Design the lower half of a gear motor's case, greased inside, for a dry door lock; 200,000 a year. From the case's lower corner (x along the motor, z up, places as x/y), three lock posts need 5 mm holes at -4.8/4.4, 49.7/4.4 and 49.7/33.2, seating at z 9.6. There the cover lands, with tapered 2.47 mm dowels 5 long at 2.5/6.6 and 37.4/35.1, and M2 screws at 2.5/2.5, 41.5/2.5, 41.5/35.1 and 17.4/35, reaching z 5.

It holds a 14.05 mm bush (31.4/18.8, z 0.9-5.5) under a 29.4 mm gear; 2.02 mm pins, collars at z 2.2, at 9.4/25.65 and 14.46/13.67, the former with a 15.4 mm gear at z 5.4-8.4, the latter with a 20.5 mm gear at z 2.7-5; and, on the motor's axis (y 35, z 6.4), a 4 mm bush at x 13.2-15.2 and a seat at x 1.8, 8.8 wide, with 1 mm tongues tapering 1 degree a side. The hub takes 2.5 N m.

Many accurate seats in a thin shell, at this volume, point to zinc die casting with 1.2 mm walls. The outline is 44 x 37.6 mm, widened to 41.9 in line with the motor. The large gear reaches x 46.1, so a nose runs out to 48.3 between the two far ears.

The bush seat (14.0), pin holes (2.0), dowel sockets (2.5) and M2 threads are machined; the rest stays as cast, with draft. A 0.9 mm lip stops the bush. Its collar is cut down on one side, because the 20.5 mm gear passes only 0.4 mm from the bush.

Ribs 0.7 mm high tie the pin bosses and the bush collar to each other and to the walls. Two guide blocks hold the seat's tongues in tapered grooves. The small bush is pressed between two cheeks onto a V, which centres it without machining. Two curved walls stand by the large gear to hold grease.

The model, in CadQuery:

```python
"""Base."""

import cadquery as cq
from math import acos, asin, atan2, copysign, cos, degrees, dist, pi, radians, sin, tan

CASE_L, CASE_W, CASE_H = 44, 37.6, 13
SEAM = 9.6
WING_L, WING_W = 17.2, 41.9  # the widened part in line with the motor
NOSE_L = 4.3  # between the two far ears, round the output gear
CORNER_R = 0.8
LOWER_EDGE_R = 0.5
SWELL = 0.1  # of the straight wall, beside the second gear
DRAFT = 1.5
WALL, ROOT_R, FOOT_R = 1.2, 0.4, 0.3
SUNK = 0.02  # ribs and bosses reach so far into the floor
CORE_DRAFT, SLOT_DRAFT = 3, 1  # on bosses and cored holes; on guides
STOCK, FACE_STOCK = 0.25, 0.2  # on the walls and floors of cast holes that are machined
RIB_W, RIB_H = 1.2, 0.7  # on the floor
GREASE_GAP, GREASE_WALL, GREASE_TOP = 0.15, 1.1, 8.3  # curved walls close round the teeth, at their feet
GREASE_ARCS = [(84, 135), (250, 292)]
EAR_R, EAR_T, EAR_HOLE, CAST_CHAMFER = 4.4, 2, 5, 0.4
EAR_REACH, FAR_EAR_REACH = 4.8, 5.7
EARS = [(-EAR_REACH, EAR_R), (CASE_L + FAR_EAR_REACH, EAR_R), (CASE_L + FAR_EAR_REACH, CASE_W - EAR_R)]
SCREW_D = 2
SCREW_INSET = 2.5
STEP_SCREW = (17.4, 35)
SCREWS = [(SCREW_INSET, SCREW_INSET), (CASE_L - SCREW_INSET, SCREW_INSET), (CASE_L - SCREW_INSET, CASE_W - SCREW_INSET), STEP_SCREW]
COLUMN_R = 2.1
TAP_DRILL, TAP_DEPTH, DRILL_DEPTH = 1.6, 5.3, 6
DRILL_POINT = TAP_DRILL / 2 / tan(radians(59))
COLUMN_CORE_D, COLUMN_CORE_H = 2, 2.2  # cored from below
DOWEL_D = 2.5
DOWEL_OFFSET = 4.1
SOCKET_DEPTH = 5.2
DOWELS = [(SCREW_INSET, SCREW_INSET + DOWEL_OFFSET), (CASE_L - SCREW_INSET - DOWEL_OFFSET, CASE_W - SCREW_INSET)]
OUTPUT = (31.4, CASE_W / 2)
JOURNAL_D = 11
JOURNAL_HOLE = 11.4
BUSH_WALL = 1.5
BUSH_LIP = 0.9
COLLAR_TOP, COLLAR_SILL, COLLAR_GAP = 4.8, 2, 8.4  # round the lower bush, open toward the second wheel
LEAD_IN = 0.2  # chamfers of fits
MOTOR_FLATS = 12.8
MOTOR_X, MOTOR_Y, MOTOR_Z = -0.1, 35, MOTOR_FLATS / 2
SMALL_BUSH_D = 4
SMALL_BUSH_L = 2
SEAT_W = 8.8
SEAT_T = 3
SEAT_MID = 1.9
SEAT_TONGUE = 1
TONGUE_T = 1
WEDGE = 1
WEDGE_LEAD_IN = 0.3
SEAT_PLAY = 0.06
LID_PLAY = 0.15
GUIDE_T, LOW_GUIDE_TOP = 1.2, 4.9
SCAR_W, SCAR_DEPTH = 4, 0.2  # the floor clears the seat's gate scar
SHIFT = 0.5
WORM_MODULE, WORM_STARTS, WORM_PITCH_D, FIRST_WHEEL_TEETH = 0.5, 3, 4.3, 27
MIDDLE_MODULE, FIRST_PINION_TEETH, SECOND_WHEEL_TEETH = 0.5, 12, 40
LAST_MODULE, SECOND_PINION_TEETH, OUTPUT_TEETH = 0.6, 11, 48
FIRST_X = 9.4
BUSH_X = 13.2
PIN_D = 2
REAM_STOCK, REAM_RUN = 0.4, 0.55  # a hole is drilled so much smaller, and deeper, than it is reamed
PIN_BOSS_D = 4.6
PIN_BOSS_TOP = 2.2
CRADLE_W = 6.4
CRADLE_TOP = 7.2
CRADLE_GRIP = 0.06
CRADLE_RELIEF = 0.8
SILL_T = 0.8
SILL_TOP = 5.1
LEAD_ANGLE = degrees(asin(WORM_STARTS * WORM_MODULE / WORM_PITCH_D))
WORM_PITCH = pi * WORM_MODULE / cos(radians(LEAD_ANGLE))
FIRST_WHEEL_D = FIRST_WHEEL_TEETH * WORM_PITCH / pi
MIDDLE_CENTRES = MIDDLE_MODULE * (FIRST_PINION_TEETH + SECOND_WHEEL_TEETH) / 2
LAST_CENTRES = LAST_MODULE * (SECOND_PINION_TEETH + OUTPUT_TEETH) / 2
OUTPUT_R = LAST_MODULE * (OUTPUT_TEETH / 2 + 1 - SHIFT)


def polar(radius, angle, centre=(0, 0)):
    return centre[0] + radius * cos(radians(angle)), centre[1] + radius * sin(radians(angle))


def heading(start, end):
    return degrees(atan2(end[1] - start[1], end[0] - start[0]))


FIRST = (FIRST_X, MOTOR_Y - (WORM_PITCH_D + FIRST_WHEEL_D) / 2)
SPAN = dist(FIRST, OUTPUT)
SECOND = polar(MIDDLE_CENTRES, heading(FIRST, OUTPUT) - degrees(acos((MIDDLE_CENTRES**2 + SPAN**2 - LAST_CENTRES**2) / (2 * MIDDLE_CENTRES * SPAN))), FIRST)
PINS = [FIRST, SECOND]
LOWER_SEAT_D = JOURNAL_D + 2 * BUSH_WALL


def together(tools):
    """Several solids on one stack."""
    return cq.Workplane().newObject([tool.val() for tool in tools])


def rounded(corners, z, inset=0):
    """A wire at height z through counterclockwise corners (x, y, radius), drawn in by the inset."""
    path = []
    for i, (x, y, radius) in enumerate(corners):
        before = heading(corners[i - 1], (x, y))
        after = heading((x, y), corners[(i + 1) % len(corners)])
        turn = (after - before + 180) % 360 - 180
        inward = before + turn / 2 + 90
        if radius:
            r = copysign(radius, turn)  # negative in a hollow corner
            centre = polar(r / cos(radians(turn / 2)), inward, (x, y))
            path.append([polar(r - inset, angle, centre) for angle in (before - 90, inward + 180, after - 90)])
        else:
            path.append([polar(inset / cos(radians(turn / 2)), inward, (x, y))])
    here = path[-1][-1]
    outline = cq.Workplane("XY", origin=(0, 0, z)).moveTo(*here)
    for start, *arc in path:
        if dist(here, start) > 1e-6:
            outline = outline.lineTo(*start)
        if arc:
            outline = outline.threePointArc(*arc)
        here = arc[-1] if arc else start
    return outline.wire().val()


def oblong(x0, x1, y0, y1, radius=0):
    return [(x0, y0, radius), (x1, y0, radius), (x1, y1, radius), (x0, y1, radius)]


def drafted(corners, start, end, angle=DRAFT, edge=0):
    """The outline at height start, narrowing by the draft up or down to height end, where its edge may be rounded."""
    inset = abs(end - start) * tan(radians(angle))
    prism = cq.Workplane(obj=cq.Solid.makeLoft([rounded(corners, start), rounded(corners, end, inset)], True))
    if edge:
        prism = prism.faces(">Z" if end > start else "<Z").edges().fillet(edge)
    return prism


def standing(feature):
    """A rib or boss on the floor, with a fillet round its foot."""
    foot = WALL - SUNK
    return (
        cq.Workplane("XY", origin=(0, 0, foot - WALL))
        .box(3 * CASE_L, 3 * CASE_L, WALL, centered=(True, True, False))
        .union(feature)
        .edges(cq.selectors.BoxSelector((0, 0, foot - SUNK / 2), (CASE_L + NOSE_L, CASE_W, foot + SUNK / 2)))
        .fillet(FOOT_R)
        .cut(
            cq.Workplane("XY", origin=(0, 0, foot + SUNK / 2 - 2 * WALL))
            .box(4 * CASE_L, 4 * CASE_L, 2 * WALL, centered=(True, True, False))
        )
    )


def turned(profile, at=(0, 0)):
    """A solid of revolution about an upright axis, from points (radius, z)."""
    return cq.Workplane("XZ").polyline(profile).close().revolve(360, (0, 0, 0), (0, 1, 0)).translate((*at, 0))


def stud(at, d, root, tip):
    """A core pin, d across at its tip."""
    return turned([(0, root), (d / 2 + abs(tip - root) * tan(radians(CORE_DRAFT)), root), (d / 2, tip), (0, tip)], at)


def boss(at, d, tip):
    """d across at its tip."""
    return standing(stud(at, d, WALL - SUNK, tip))


def core_pin(at, d, mouth, floor):
    """A cored hole, d across at its mouth."""
    return stud(at, d - 2 * abs(mouth - floor) * tan(radians(CORE_DRAFT)), mouth, floor)


def chamfered_hole(at, d, top, bottom):
    """A cast hole, d across at its narrow lower end."""
    r = d / 2 + (top - CAST_CHAMFER - bottom) * tan(radians(CORE_DRAFT))
    return turned([(0, bottom), (d / 2, bottom), (r, top - CAST_CHAMFER), (r + CAST_CHAMFER, top), (0, top)], at)


def bore(at, d, mouth, floor):
    """A machined, flat-bottomed hole with a lead-in."""
    return turned([(0, mouth), (d / 2 + LEAD_IN, mouth), (d / 2, mouth - LEAD_IN), (d / 2, floor), (0, floor)], at)


def drilled(at, d, start, end, point=0):
    return turned([(0, start), (d / 2, start), (d / 2, end), (0, end - point)], at)


def case_outline():
    """The outline at the seam."""
    r, nose, near, far = CORNER_R, CASE_L + NOSE_L, 2 * EAR_R, CASE_W - 2 * EAR_R
    return [(0, 0, r), (CASE_L, 0, r), (CASE_L, near, r), (nose, near, r), (nose, far, r), (CASE_L, far, r), (CASE_L, CASE_W, r),
            (WING_L, CASE_W, r), (WING_L, WING_W, r), (0, WING_W, r)]


def room_outline(pad):
    """The inside at the seam, with metal of radius pad left round each screw and dowel."""
    r, p, c = CORNER_R, pad - 0.1, SCREW_INSET + pad
    end, nose, near, far = CASE_L - WALL, CASE_L + NOSE_L - WALL, 2 * EAR_R + WALL, CASE_W - 2 * EAR_R - WALL
    x, y = STEP_SCREW
    near_dowel, far_dowel = DOWELS[0][1] + pad, DOWELS[1][0] - pad
    return [(c, WALL, r), (CASE_L - c, WALL, r), (CASE_L - c, c, p), (end, c, r), (end, near, r + WALL), (nose, near, r),
            (nose, far, r), (end, far, r + WALL), (end, CASE_W - c, r), (far_dowel, CASE_W - c, p), (far_dowel, CASE_W - WALL, r),
            (x + pad, CASE_W - WALL, r), (x + pad, y - pad, p), (x - pad, y - pad, p), (x - pad, WING_W - WALL, r),
            (WALL, WING_W - WALL, r), (WALL, near_dowel, r), (c, near_dowel, p)]


def ear_outlines():
    nose, fill = CASE_L + NOSE_L, 2 * EAR_R + WALL
    left, right = EARS[0][0] - EAR_R, EARS[1][0] + EAR_R
    first = [(left, 0, EAR_R), (WALL, 0, 0), (WALL, 2 * EAR_R, 0), (left, 2 * EAR_R, EAR_R)]
    second = [(CASE_L - WALL, 0, 0), (right, 0, EAR_R), (right, 2 * EAR_R, EAR_R), (nose, 2 * EAR_R, CORNER_R / 2), (nose, fill, 0), (CASE_L - WALL, fill, 0)]
    far_ear = [(x, CASE_W - y, radius) for x, y, radius in reversed(second)]
    return [first, second, far_ear]


def tongue_size(z, gain=0.0):
    """Half the width over both tongues and half their thickness, at height z."""
    gain += (z - WALL) * tan(radians(WEDGE))
    return SEAT_W / 2 + SEAT_TONGUE + gain, TONGUE_T / 2 + gain


def wedge(*levels):
    """The grooves for both tongues, through levels (height in the case, gain a side)."""
    sections = []
    for z, gain in levels:
        half_width, half_thickness = tongue_size(z, gain)
        section = cq.Workplane("XY", origin=(MOTOR_X + SEAT_MID, MOTOR_Y, z)).rect(2 * half_thickness, 2 * half_width)
        sections.append(section.val())
    return cq.Workplane(obj=cq.Solid.makeLoft(sections, True))


def seat_window(floor, play):
    """The gap in the end wall that the seat's pad fills, open at the seam, where it has a lead-in."""
    half = SEAT_W / 2 + play
    mouth = half + (SEAM - floor) * tan(radians(SLOT_DRAFT))
    side = [(half, floor), (mouth, SEAM - WEDGE_LEAD_IN), (mouth + WEDGE_LEAD_IN, SEAM)]
    return (
        cq.Workplane("YZ", origin=(SEAT_T, MOTOR_Y, 0))
        .polyline([*side, *[(-y, z) for y, z in reversed(side)]])
        .close()
        .extrude(SEAT_T + WALL, both=True)
    )


def seat_guide(side, top):
    """The block behind the end wall in which one of the seat's tongues is wedged."""
    inner = SEAT_W / 2 - SEAT_TONGUE
    outer = SEAT_W / 2 + SEAT_TONGUE + GUIDE_T + WEDGE_LEAD_IN if side < 0 else WING_W - MOTOR_Y - WALL / 2
    y0, y1 = sorted((MOTOR_Y + side * inner, MOTOR_Y + side * outer))
    return drafted(oblong(WALL / 2, MOTOR_X + SEAT_MID + TONGUE_T / 2 + GUIDE_T + 2 * WEDGE_LEAD_IN, y0, y1, ROOT_R), WALL, top, SLOT_DRAFT)


def bush_slot():
    """The tip bush is pressed down between two cheeks, onto a V."""
    r, lean = SMALL_BUSH_D / 2, tan(radians(CORE_DRAFT))
    half, keel = r - CRADLE_GRIP / 2, r / sin(radians(45))
    knee, lip = (keel - half) / (1 - lean), CRADLE_TOP - MOTOR_Z - WEDGE_LEAD_IN
    side = [(ROOT_R, ROOT_R - keel), (half - knee * lean, -knee), (half + lip * lean, lip), (half + WEDGE_LEAD_IN, lip + WEDGE_LEAD_IN), (half + WEDGE_LEAD_IN, CASE_H - MOTOR_Z)]
    return (
        cq.Workplane("YZ", origin=(BUSH_X - LID_PLAY, MOTOR_Y, MOTOR_Z))
        .polyline([*side, *[(-y, z) for y, z in reversed(side)]])
        .close()
        .extrude(SMALL_BUSH_L + 2 * LID_PLAY)
    )


def cradle():
    """Cheeks and sill for the tip bush; the near cheek's corner is cut away for the first wheel."""
    near, far, front, back = MOTOR_Y - CRADLE_W / 2, MOTOR_Y + CRADLE_W / 2, BUSH_X + ROOT_R, STEP_SCREW[0] - WALL
    sill = oblong(BUSH_X - LID_PLAY - SILL_T, back, near - LEAD_IN, far + LEAD_IN, ROOT_R)
    cheeks = [(front + CRADLE_RELIEF, near, ROOT_R), (back, near, 0), (back, far, 0), (front, far, ROOT_R), (front, near + CRADLE_RELIEF, ROOT_R)]
    return drafted(sill, WALL, SILL_TOP, SLOT_DRAFT).union(drafted(cheeks, SILL_TOP, CRADLE_TOP, SLOT_DRAFT))


def rib(start, end):
    bar = drafted(oblong(0, dist(start, end), -RIB_W / 2, RIB_W / 2, ROOT_R), WALL - SUNK, WALL + RIB_H, 2 * CORE_DRAFT)
    return standing(bar.rotate((0, 0, 0), (0, 0, 1), heading(start, end)).translate((*start, 0)))


def grease_wall(start, end):
    """Round the output gear, between two angles."""
    middle = OUTPUT_R + GREASE_GAP + GREASE_WALL / 2
    sections = []
    for z in (WALL - SUNK, GREASE_TOP):
        half = GREASE_WALL / 2 - (z - WALL + SUNK) * tan(radians(DRAFT))
        section = (
            cq.Workplane("XY", origin=(0, 0, z))
            .moveTo(*polar(middle + half, start, OUTPUT))
            .threePointArc(polar(middle + half, (start + end) / 2, OUTPUT), polar(middle + half, end, OUTPUT))
            .threePointArc(polar(half, end + 90, polar(middle, end, OUTPUT)), polar(middle - half, end, OUTPUT))
            .threePointArc(polar(middle - half, (start + end) / 2, OUTPUT), polar(middle - half, start, OUTPUT))
            .threePointArc(polar(half, start - 90, polar(middle, start, OUTPUT)), polar(middle + half, start, OUTPUT))
            .wire()
        )
        sections.append(section.val())
    return standing(cq.Workplane(obj=cq.Solid.makeLoft(sections, True)))


def base_skin():
    """The base's outside, as the die's cavity forms it."""
    skin = drafted(case_outline(), SEAM, 0, edge=LOWER_EDGE_R)
    r, bottom = SECOND[1] + SWELL, ROOT_R / 2
    low_r = r - (SEAM - bottom) * tan(radians(SLOT_DRAFT / 2))
    swell = turned([(0, bottom), (low_r, bottom), (r, SEAM), (0, SEAM)], SECOND).faces("<Z").edges().fillet(ROOT_R)
    skin = skin.union(swell)
    for ear in ear_outlines():
        skin = skin.union(drafted(ear, SEAM, SEAM - EAR_T))
    return skin.cut(together([core_pin(at, COLUMN_CORE_D, 0, COLUMN_CORE_H) for at in SCREWS + DOWELS]))


def base_casting():
    base = base_skin().cut(drafted(room_outline(COLUMN_R), SEAM, WALL, edge=ROOT_R))
    # ribs from boss to boss and out to the walls
    buried = 3 * WALL / 4
    base = base.union(together([
        rib(FIRST, SECOND), rib(SECOND, OUTPUT), rib(FIRST, OUTPUT), rib(SECOND, (SECOND[0], buried)), rib(SECOND, (buried, SECOND[1])),
        rib((OUTPUT[0], buried), (OUTPUT[0], CASE_W - buried)), rib(OUTPUT, (CASE_L + NOSE_L - buried, OUTPUT[1])),
    ]))
    base = base.union(together([grease_wall(*angles) for angles in GREASE_ARCS]))
    base = base.union(together([boss(at, PIN_BOSS_D, PIN_BOSS_TOP) for at in PINS]))
    base = base.cut(together([core_pin(at, PIN_D - 2 * STOCK, PIN_BOSS_TOP, WALL) for at in PINS]))
    # collar for the lower bush, cut down where the second wheel passes
    base = base.union(boss(OUTPUT, LOWER_SEAT_D + 2 * WALL, COLLAR_TOP))
    gap = drafted(oblong(0, LOWER_SEAT_D / 2 + 2 * WALL, -COLLAR_GAP / 2, COLLAR_GAP / 2), COLLAR_TOP, COLLAR_SILL, CORE_DRAFT)
    base = base.cut(gap.rotate((0, 0, 0), (0, 0, 1), heading(OUTPUT, SECOND)).translate((*OUTPUT, 0)))
    base = base.cut(core_pin(OUTPUT, LOWER_SEAT_D - 2 * STOCK, COLLAR_TOP, BUSH_LIP + FACE_STOCK))
    base = base.cut(stud(OUTPUT, JOURNAL_HOLE, WALL, 0))
    # guides for the motor seat; the near one stays under the first wheel
    base = base.union(together([seat_guide(-1, LOW_GUIDE_TOP), seat_guide(1, SEAM)]))
    base = base.cut(seat_window(WALL, SEAT_PLAY))
    base = base.cut(wedge((WALL, SEAT_PLAY), (SEAM - WEDGE_LEAD_IN, SEAT_PLAY), (SEAM, SEAT_PLAY + WEDGE_LEAD_IN)))
    scar = oblong(MOTOR_X + SEAT_MID - TONGUE_T, MOTOR_X + SEAT_T, MOTOR_Y - SCAR_W / 2, MOTOR_Y + SCAR_W / 2, ROOT_R)
    base = base.cut(drafted(scar, WALL, WALL - SCAR_DEPTH, 30))
    base = base.union(cradle())
    base = base.cut(bush_slot())
    base = base.cut(together([core_pin(at, DOWEL_D - 2 * STOCK, SEAM, SEAM - SOCKET_DEPTH) for at in DOWELS]))
    base = base.cut(together([core_pin(screw, TAP_DRILL - STOCK / 2, SEAM, SEAM - DRILL_DEPTH / 2) for screw in SCREWS]))
    return base.cut(together([chamfered_hole(ear, EAR_HOLE, SEAM, SEAM - EAR_T) for ear in EARS]))


base = base_casting()
base = base.cut(bore(OUTPUT, LOWER_SEAT_D, COLLAR_TOP, BUSH_LIP))
base = base.cut(together([bore(at, PIN_D, PIN_BOSS_TOP, 0) for at in PINS]))
for at in DOWELS:
    base = base.cut(together([bore(at, DOWEL_D, SEAM, SEAM - SOCKET_DEPTH), drilled(at, DOWEL_D - REAM_STOCK, SEAM - SOCKET_DEPTH, SEAM - SOCKET_DEPTH - REAM_RUN)]))
for screw in SCREWS:
    base = base.cut(together([bore(screw, SCREW_D, SEAM, SEAM - TAP_DEPTH), drilled(screw, TAP_DRILL, SEAM - TAP_DEPTH, SEAM - DRILL_DEPTH, DRILL_POINT)]))

result = base
```
